Two gas tubes run up the back of an instrument's tower, and this part holds them there. One is a 3 mm tube that passes straight through. The other ends in a bulkhead union, where the user plugs in the line to a titrator; the union has an M8 x 1 body 16 mm long, a 14 mm head and a 4 mm thick nut, 13 mm across flats.

The tower's back is flat and 62 mm wide. Two M3 threads lie level with each other, 24.5 mm either side of its centre, behind a 1.5 mm cover sheet. The tubes run upright, 5 mm either side of the centre. Expect hand pulls on the line and splashes of solvent. Annual quantity: 500.

The union sets the proportions. Its 16 mm body must pass the clip and a 4 mm nut, so the clip is 11 mm high. Both tube axes stand 9 mm off the tower, which leaves 2 mm behind the union's head and 1.5 mm behind the nut's corners.

Only the middle needs that depth. It is 17 mm deep there and slopes down to 10 mm at the ends, where two countersunk M3 x 16 screws reach about 4.5 mm into the tower. The whole clip is 58 mm long and stays within the tower's width.

The union's hole is 8.3 mm and the plain tube's 3.3 mm, so that tube is guided without being squeezed.

Acetal withstands solvent splashes, does not scuff the tube and mills cleanly. At 500 a year, two milling set-ups and a drilling jig cost less than a mould.

CAD program (CadQuery, mm):

```python
"""Tube clip."""

import cadquery as cq

REAR_PORT = (24.5, 38)
CLIP = (58, 10, 11)
CLIP_MIDDLE = (11, 17)
CLIP_TUBE = (5, 9)
UNION_HOLE = 8.3
TUBE_D = 3
SIDES = (-1, 1)
CLEAR = {2.5: 2.9, 3: 3.4, 4: 4.5}
SUNK = 2.24  # ISO 10642: head over thread diameter

# The rounded corners (x, y, radius) of the +x half
CLIP_CORNERS = [
    (CLIP[0] / 2, CLIP[1], 1),
    (sum(CLIP_MIDDLE) - CLIP[1], CLIP[1], 6),
    (*CLIP_MIDDLE, 3),
]
half = [(CLIP[0] / 2, 0)] + [(x, y) for x, y, r in CLIP_CORNERS]
CLIP_PLAN = half + [(-x, y) for x, y in reversed(half)]

clip = (
    cq.Workplane("XY")
    .workplane(offset=-CLIP[2] / 2)
    .polyline(CLIP_PLAN)
    .close()
    .extrude(CLIP[2])
)
for x, y, r in CLIP_CORNERS:
    for s in SIDES:
        clip = clip.edges(cq.NearestToPointSelector((s * x, y, 0))).fillet(r)

# Tube and union holes
clip = (
    clip.copyWorkplane(cq.Workplane("XY", origin=(0, 0, CLIP[2] / 2)))
    .pushPoints([(-CLIP_TUBE[0], CLIP_TUBE[1])])
    .hole(TUBE_D + 0.3)
    .pushPoints([CLIP_TUBE])
    .hole(UNION_HOLE)
)

# Countersunk screw holes, from the back to the front
result = (
    clip.copyWorkplane(cq.Workplane("ZX", origin=(0, CLIP[1], 0)))
    .pushPoints([(0, s * REAR_PORT[0]) for s in SIDES])
    .cskHole(CLEAR[3], round(SUNK * 3, 2), 90)
)
```
